Our grinder's rotary table turns in a crossed roller bearing, right under the coolant. I need the ring that holds the bearing's outer race down and carries the shaft seal above it.

Heights are from the top of the outer race:
- Race: 150 mm outside, in a carrier bored 150 mm. The inner race turns with the table and is 125 mm across.
- Carrier: its top face is 2.7 mm up and 190 mm across, with six M6 threads on a 170 mm circle.
- Seal: 120 x 140 x 12 mm, running on a 120 mm spindle land. It must be concentric with the bearing.
- Room: the turning table plate is 21 mm up, and a fixed collar of 192 mm bore surrounds the place.

The table turns at 23 rpm and carries up to 700 N downward, which the carrier takes. The race must stay clamped. Yearly need: 180.

One turned ring does both jobs. Its pilot, 149.96 mm across and 3 mm long, enters the carrier's bore, so the seal is centred by the same bore as the bearing. The pilot is longer than the 2.7 mm step. The flange therefore stands 0.3 mm clear of the carrier, and the screws press on the race and not on the carrier.

The ring is 16 mm high: 12 mm for the seal and a 4 mm floor below it. The floor's bore is 134 mm. That leaves a 3 mm shoulder under the 140 mm seal and clears the turning inner race by 4.5 mm all round.

The flange is 188 mm across, 2 mm inside the collar. The M6 heads are sunk 6.5 mm. Left on top, their 6 mm would hit the table plate, which is only 5 mm above.

C45 is turned from hollow bar, which wastes less than solid, and nickel-plated against the coolant.

The model, in CadQuery:

```python
"""Seal cap. Its pilot clamps the bearing's outer ring, and centres the lip seal."""

import cadquery as cq

CLEAR = {3: 3.4, 4: 4.5, 5: 5.5, 6: 6.6, 8: 9, 10: 11, 16: 17.5}
COUNTERBORE = {5: (10, 5.5), 6: (11, 6.5), 8: (15, 9), 10: (18, 11)}
TABLE_BEARING = (100, 150, 20)  # crossed roller bearing
CARRIER_BORE = 134
SLIP = 0.04  # a pilot is this much under its bore
CAP_D, CAP_T = 188, 16
CAP_SCREWS = (170, 6, 30)  # bolt circle, count, start angle
CAP_PILOT = 3
TABLE_SEAL = (120, 140, 12)

(_, seal_d, seal_w), pilot = TABLE_SEAL, TABLE_BEARING[1] - SLIP
profile = [
    (CARRIER_BORE, 0),
    (pilot, 0),
    (pilot, CAP_PILOT),
    (CAP_D, CAP_PILOT),
    (CAP_D, CAP_T),
    (seal_d + 1, CAP_T),
    (seal_d, CAP_T - 1),
    (seal_d, CAP_T - seal_w),
    (CARRIER_BORE, CAP_T - seal_w),
]
cap = (
    cq.Workplane("XZ")
    .polyline([(d / 2, z) for d, z in profile])
    .close()
    .revolve(360, (0, 0, 0), (0, 1, 0))
)
cap = cap.faces("<Z").edges().chamfer(0.5)
cap = cap.edges(cq.selectors.RadiusNthSelector(-1)).edges("<Z").chamfer(0.5)
cap = cap.faces(">Z").edges(cq.selectors.RadiusNthSelector(-1)).chamfer(1)

# Holes for socket screws whose heads sink into the top face
circle, count, start = CAP_SCREWS
head, depth = COUNTERBORE[6]
cap = (
    cap.faces(">Z")
    .workplane(origin=(0, 0, CAP_T))
    .polarArray(circle / 2, start, 360, count)
    .cboreHole(CLEAR[6], head, depth)
)

result = cap
```
